This block carries the copper in a sealed 50 A, 400 V tap-off box and separates its poles. Take x from the plug contacts towards the cable, y from the centre line, z from the base's bosses.

- Poles: phases at y −30, −10, 10; neutral at 30.
- Base: bosses at (−37, ±36) and (77, ±20); walls round the plug contacts end at z −5.
- Plug contacts: 14 × 15 mm, passing down at x 0.
- Links: undersides at z 5.5. Phase holes at x −11.5, 11.5 (supply) and 27.5 (load); neutral −11.5, 39.
- Jaws: 14 mm long, on the phase links at x −23 and 39, with springs 0.5 mm thick under the links; blades push each jaw with 9 N.
- Terminals: 12 × 14 mm at x 60, rising to z 37. They must not turn.
- Shields: holes at y ±20; x 11.5, z 27 and x 69.7, z 38.5.

Cores 10 mm thick enter; a 12 mm finger must not. 40 °C, 20,000 a year.

Hot copper at 400 V has to stay in place and apart. The block is injection moulded in flame-retardant glass-filled nylon (PA6-GF30 V0), which stays stiff when warm.

Terminals 14 mm wide at 20 mm pitch leave 6 mm between poles, so a barrier stands in each gap. Barriers are 1.5 mm thick at their highest and thicken downwards for draft. They end at z 27, and at z 38.5 round the terminals, above the risen cages. A cross wall parts each phase's supply link from its load link.

The links lie on 7 mm bosses with closed bottoms, which cover the live screws from below. The load link has one screw, 11.5 mm from its jaw, so a rest under the jaw's far end takes the blade's push. Walls under the floor meet those of the base and shut in each plug contact.

Ribs leave 14.25 mm at the foot of each terminal, which stops it turning. The mouth before it is 11 to 11.8 mm wide: enough for the core, but narrower than the finger.

The part in build123d (millimetres):

```python
"""Contact block. Here the plug contacts stand at x 46 and the base's bosses end at z 11: the brief's x 0 and z 0."""

from build123d import *

WIDTH = 94
WALL, RIB, DRAFT, RIB_DRAFT = 2.5, 2, 1, 0.6
PLAY = 0.25
PITCH = 20
LANES = [(i - 1.5) * PITCH for i in range(4)]
PHASES, NEUTRAL = LANES[:3], LANES[3]
BAR_W = 10
CONTACT_W = 14
PLUG_X = 46
PLUGS = [(PLUG_X, y) for y in LANES]
FUSE_X = 55
BLADE_OFF = 32
BARRIER_T = 1.5
LOAD_X = FUSE_X + BLADE_OFF
LOAD_JAW_X = LOAD_X - (CONTACT_W - BAR_W) / 2
BLOCK_X, BLOCK_W, BLOCK_Z, SHIELD_Z = (4.5, 127), 83, 11, (38, 49.5)
CELL_X = (14, 65.5, 119)  # end wall, dividing wall and open end of the lanes
BLOCK_SCREWS = [(x, s * y) for x, y in ((9, 36), (123, PITCH)) for s in (-1, 1)]
LINK_SCREW_X = (34.5, 57.5, 73.5)
SHIELD_SCREW_X = (57.5, 115.7)
LINK_Z = 16.5
TERMINAL_X = 106
TERMINAL = (12, 14, 25)
MOUTH = 11
BLOCK_TOP = BLOCK_Z + RIB
STEP_X = TERMINAL_X - TERMINAL[0] / 2 - 1
LINK_SCREWS = [(x, y) for x in LINK_SCREW_X for y in PHASES] + [(x, NEUTRAL) for x in (LINK_SCREW_X[0], LOAD_JAW_X)]
SHIELD_SCREWS = [[(x, -PITCH), (x, PITCH)] for x in SHIELD_SCREW_X]
EARTH_Z = 6
BOSS_D, PILOT, CLEAR, PILOT_L = 7, 2.8, 3.9, 8.5  # screws 3.5
MIDDLE = [(0, 0)]
CUT = Mode.SUBTRACT
SPRING_T = 0.5


def level(z):
    return Plane.XY.offset(z)


def oblong(x0, x1, width, radius):
    with BuildSketch() as outline:
        with Locations(((x0 + x1) / 2, 0)):
            RectangleRounded(x1 - x0, width, radius)
    return outline.sketch


def drafted(outline, z0, z1, draft=DRAFT, edge=0):
    """An outline at z0 that narrows towards z1, where its edge may be rounded."""
    with BuildPart() as part:
        with BuildSketch(level(z0)):
            add(outline)
        extrude(amount=abs(z1 - z0), taper=draft)
        if edge:
            fillet(part.edges().group_by(Axis.Z)[-1], edge)
        if z1 < z0:
            mirror(about=level(z0), mode=Mode.REPLACE)
    return part.part


def posts(places, size, z0, z1, draft=RIB_DRAFT):
    """Bosses, ribs, holes and cores: round (a diameter) or square (length, width), narrowing from z0 to z1."""
    with BuildSketch() as outline:
        with Locations(*places):
            Rectangle(*size) if isinstance(size, tuple) else Circle(size / 2)
    return drafted(outline.sketch, z0, z1, draft)


def plug_cells(z):
    """Walls that shut each plug contact in; those of the block stand on those of the base."""
    span = LINK_SCREW_X[1] - LINK_SCREW_X[0]
    return posts([(PLUG_X, 0)], (span + RIB, 4 * PITCH + RIB), z, EARTH_Z) - posts(PLUGS, (span - RIB, PITCH - RIB), EARTH_Z, z)


def cell(x0, x1, mouth, floor):
    """The room of one pole, between barriers."""
    return drafted(oblong(x0 + BARRIER_T / 2, x1 - BARRIER_T / 2, PITCH - BARRIER_T, 1.2), mouth, floor, RIB_DRAFT, edge=0.6)


def lane_ribs():
    """Ribs on both sides of a lane: two guide the terminal, one holds it in, and the last keeps a finger out."""
    beside, before = PITCH - TERMINAL[1] - PLAY, PITCH - MOUTH
    face = TERMINAL_X + TERMINAL[0] / 2
    with BuildPart() as ribs:
        for x, size in ((TERMINAL_X - 4, (RIB, beside)), (face, (3, beside)), (face + PLAY + RIB / 2, (RIB, before)), (CELL_X[2], (2 * RIB, before))):
            add(posts([(x, -PITCH / 2), (x, PITCH / 2)], size, BLOCK_TOP, SHIELD_Z[1]))
    return ribs.part


# Carries the links and keeps the poles apart
start, middle, end = CELL_X
with BuildPart() as block:
    add(drafted(oblong(BLOCK_X[0], end + 1, BLOCK_W, 2), BLOCK_Z, BLOCK_TOP))
    add(drafted(oblong(middle, BLOCK_X[1], 2 * PITCH + BOSS_D + 2, 3), BLOCK_Z, BLOCK_TOP))
    add(drafted(oblong(start - RIB / 2, end, 4 * PITCH + RIB, 1), BLOCK_TOP, SHIELD_Z[1], RIB_DRAFT))
    # A cell for each jaw, and a lane for the neutral
    for x0, x1, lanes in ((start, middle, PHASES), (middle, BLOCK_X[1], PHASES), (start, BLOCK_X[1], [NEUTRAL])):
        with Locations(*[(0, y) for y in lanes]):
            add(cell(x0, x1, SHIELD_Z[1], BLOCK_TOP) - lane_ribs(), mode=CUT)
    # A step down from the terminals to the jaws, walls round the plug contacts, rests under the load jaws
    add(posts(MIDDLE, (2 * STEP_X, WIDTH), SHIELD_Z[1], SHIELD_Z[0]), mode=CUT)
    add(plug_cells(BLOCK_Z))
    add(posts([(LOAD_JAW_X + CONTACT_W / 2, y) for y in PHASES], (WALL, BAR_W - RIB), BLOCK_TOP, LINK_Z - SPRING_T))
    # Blind bosses for the links, cored posts for the shields
    add(posts(LINK_SCREWS, BOSS_D, BLOCK_TOP, LINK_Z))
    add(posts(LINK_SCREWS, BOSS_D, BLOCK_Z, LINK_Z - PILOT_L - RIB))
    add(posts(LINK_SCREWS, PILOT, LINK_Z, LINK_Z - PILOT_L, 0), mode=CUT)
    for places, top in zip(SHIELD_SCREWS, SHIELD_Z):
        for z in (top, EARTH_Z):
            add(posts(places, BOSS_D + 0.5, BLOCK_Z, z))
        add(posts(places, PILOT, top, top - PILOT_L, 0), mode=CUT)
        add(posts(places, CLEAR, EARTH_Z, top - PILOT_L - RIB), mode=CUT)
    # Fixing holes, windows for the plug contacts
    add(posts(BLOCK_SCREWS, CLEAR, BLOCK_Z, BLOCK_TOP, 0), mode=CUT)
    add(posts(PLUGS, (CONTACT_W + 0.6, 15.8), BLOCK_TOP, BLOCK_Z), mode=CUT)

result = block.part
```
